Please design one pivot pin to serve at two places in a hinged stainless clamp. Measure along the pin from the clamp's mid-plane.

At each place two fixed cheeks run from 4.25 to 8 mm on either side. One cheek has a 5.1 mm hole and the other a 4.1 mm hole, in line. A moving piece 8 mm wide, with a 5.2 mm hole, sits between them and must swing freely for the clamp's whole life. At the narrower place the flat round the hole is only 6.4 mm wide.

The moving piece pulls sideways with up to 2.14 kN. The pin must be permanent, with nothing to unscrew or lose, and must stand hot caustic and acid rinses. We fit 40,000 a year.

A permanent pin at 40,000 a year points to a cold headed rivet. The danger is that setting its tail squeezes the cheeks onto the moving piece. So the 5 mm body ends in a shoulder at 4.25 mm, against the inner face of the far cheek, and only a 4 mm tail goes through. The shoulder takes the setting force and the gap stays open. It bears on a ring only 0.3 mm wide, so the tail is spun over with a light force and not pressed.

The formed head is 5.8 mm across, which fits on the 6.4 mm flat and overlaps its hole by 0.35 mm all round. The set head is 4.8 mm and overlaps by the same. Both are 1.2 mm high, with rounded rims.

Bending decides the material. Half the load, 1.07 kN, acts on an arm of about 4.1 mm: 4,400 N mm / 12.3 mm³ = 360 MPa. That is too much for annealed 304, so the rivet is headed from cold-drawn 304 wire. The shoulder's edge is chamfered 0.15 mm.

The part in CadQuery (millimetres):

```python
"""Rivet."""

import cadquery as cq

WIDTH = 16
SLOT = 8.5
RIVET_HEAD_D, TAIL_HEAD_D, RIVET_HEAD_H, RIVET_EDGE_R = 5.8, 4.8, 1.2, 0.4
RIVET_D, TAIL_D, SHOULDER_BREAK = 5, 4, 0.15

head, body, tail, set_head = RIVET_HEAD_D / 2, RIVET_D / 2, TAIL_D / 2, TAIL_HEAD_D / 2
seat, top, shoulder = WIDTH / 2, WIDTH / 2 + RIVET_HEAD_H, -SLOT / 2

result = (
    cq.Workplane("XZ")
    .polyline([
        (0, -top), (set_head, -top), (set_head, -seat), (tail, -seat), (tail, shoulder),
        (body - SHOULDER_BREAK, shoulder), (body, shoulder + SHOULDER_BREAK),
        (body, seat), (head, seat), (head, top), (0, top),
    ])
    .close()
    .revolve(360, (0, 0, 0), (0, 1, 0))
    .faces(">Z or <Z")
    .edges()
    .fillet(RIVET_EDGE_R)
)
```
